A compound gear in a miniature servo is made of a wheel and this small pinion, which also acts as its bearing. Heights are from the pinion's lower end.
- It runs on a fixed, hardened steel pin of 1.0 mm diameter at about 3,500 rpm, greased.
- The compound's own wheel: brass, from 0 to 0.6 mm, pressed on from below. Its toothed hole measures 2.37 mm across the tips of seven teeth and closes a bore inside by about 0.01 mm.
- Driven wheel: brass, 30 teeth, module 0.3, 20°, shift -0.55, teeth thinned by 0.13 mm, from 0.95 to 1.75; centre distance 5.52 mm.
- Another gear rests above, at 2.1 to 2.25 mm.
- Torque 6 mN m at stall.
- Quantity: 20,000 a year.

It has to be gear and bearing at once. Phosphor bronze runs well on a hardened pin and against brass teeth, and it turns and hobs cleanly from bar.

Seven teeth at a shift of 0.6 avoid undercut and leave a root diameter of 1.71 mm. Round a 1.04 mm bore that is a wall of 0.33 mm. The bore has 0.03 mm of running play, plus 0.01 that the pressed wheel takes back.

Over the lowest 0.6 mm the teeth are turned down to 2.40 mm. The wheel slides over them, grips by 0.03 mm and stops against the shoulder where the full 3.02 mm teeth begin. These run on for 1.5 mm, past the driven wheel, and make the piece 2.1 mm long, so the gear above rests on it. Chamfers at the seat and bore ease assembly.

The model, in FreeCAD:

```python
"""First pinion."""

import FreeCAD as App
import Part
from FreeCAD import Vector
from math import acos, cos, pi, radians, sin, tan


class Gear:
    def __init__(self, teeth, shift, face, thinning, topping=0):
        self.teeth = teeth
        self.shift = shift
        self.face = face
        self.thinning = thinning
        self.topping = topping


pilot_depth = 0.15
module = 0.3
pressure_angle = 20
first_wheel = Gear(27, -0.6, 0.6, 0.12)
first_pinion, second_wheel = Gear(7, 0.6, 1.5, -0.05, 0.02), Gear(30, -0.55, 0.8, 0.13)
tooth_chamfer, seat_chamfer, bore_chamfer = 0.3, 0.15, 0.1
running_play, bore_closing = 0.03, 0.01  # a pinion's bore is made wider by what its wheel closes it
pin_d = 1.0
pin_bore_d = pin_d + running_play + bore_closing


def polar(r, angle):
    return Vector(r * cos(angle), r * sin(angle), 0)


def turned(profile):
    """The solid that a profile of (diameter, height) sweeps about Z."""
    # drawn on the -X side, so that the seam falls in a gap between teeth
    points = [Vector(-d / 2, 0, z) for d, z in profile]
    face = Part.Face(Part.makePolygon(points + points[:1]))
    return face.revolve(Vector(0, 0, 0), Vector(0, 0, 1), 360)


def pitch_d(gear):
    return module * gear.teeth


def tip_d(gear):
    """A pinion's tips are topped, so that they keep a land."""
    return module * (gear.teeth + 2 + 2 * gear.shift) - 2 * gear.topping


def root_d(gear):
    return module * (gear.teeth - 2.5 + 2 * gear.shift)


def seat_d(pinion):
    """A pinion's teeth are turned down to this where its wheel sits."""
    return pitch_d(pinion) + module


def seat_length(wheel):
    """This pinion's seat is as long as its wheel's face; the shorter one is for the pinion that carries the driven wheel."""
    return wheel.face - pilot_depth if wheel is second_wheel else wheel.face


def flank_points(gear, outside_d, thicker=0.0):
    """One flank of the tooth on +X as (radius, half angle), from its root to its tip."""
    alpha = radians(pressure_angle)
    base_r, root_r = pitch_d(gear) / 2 * cos(alpha), root_d(gear) / 2
    thickness = module * (pi / 2 + 2 * gear.shift * tan(alpha)) - gear.thinning + thicker
    start_r = max(base_r, root_r)

    def half_angle(r):
        roll = acos(min(base_r / r, 1))
        return thickness / pitch_d(gear) + (tan(alpha) - alpha) - (tan(roll) - roll)

    below_base = [root_r] if root_r < base_r else []
    return [(r, half_angle(r)) for r in below_base + [start_r, (start_r + outside_d / 2) / 2, outside_d / 2]]


def gear_outline(gear):
    flank, step = flank_points(gear, tip_d(gear)), 2 * pi / gear.teeth
    root_r, root_angle = flank[0]
    outline = []
    for k in range(gear.teeth):
        rising, falling = ([polar(r, k * step + side * angle) for r, angle in flank] for side in (-1, 1))
        falling.reverse()
        if len(rising) > 3:
            outline.append(Part.LineSegment(*rising[:2]).toShape())
        outline.append(Part.Arc(*rising[-3:]).toShape())
        outline.append(Part.Arc(rising[-1], polar(tip_d(gear) / 2, k * step), falling[0]).toShape())
        outline.append(Part.Arc(*falling[:3]).toShape())
        if len(falling) > 3:
            outline.append(Part.LineSegment(*falling[-2:]).toShape())
        outline.append(Part.Arc(falling[-1], polar(root_r, (k + 0.5) * step), polar(root_r, (k + 1) * step - root_angle)).toShape())
    return Part.Face(Part.Wire(outline))


def pinion_profile(pinion, wheel=None):
    """The outside of a pinion's blank as (diameter, height), with the seat and the shoulder for its wheel."""
    top = [(tip_d(pinion), pinion.face - tooth_chamfer), (tip_d(pinion) - 2 * tooth_chamfer, pinion.face)]
    if wheel is None:
        return [(tip_d(pinion), 0), *top]
    shoulder = seat_length(wheel)
    seat = [(seat_d(pinion) - 2 * seat_chamfer, 0), (seat_d(pinion), seat_chamfer), (seat_d(pinion), shoulder), (tip_d(pinion), shoulder)]
    return seat + [(d, z + shoulder) for d, z in top]


pinion = first_pinion
wheel = first_wheel
bore_d = pin_bore_d

profile = pinion_profile(pinion, wheel)
length, mouth = profile[-1][1], bore_d + 2 * bore_chamfer
gear = gear_outline(pinion).extrude(Vector(0, 0, length))
gear = gear.common(turned([(mouth, 0), *profile, (mouth, length), (bore_d, length - bore_chamfer), (bore_d, bore_chamfer)]))

result = gear
Part.show(result)
```
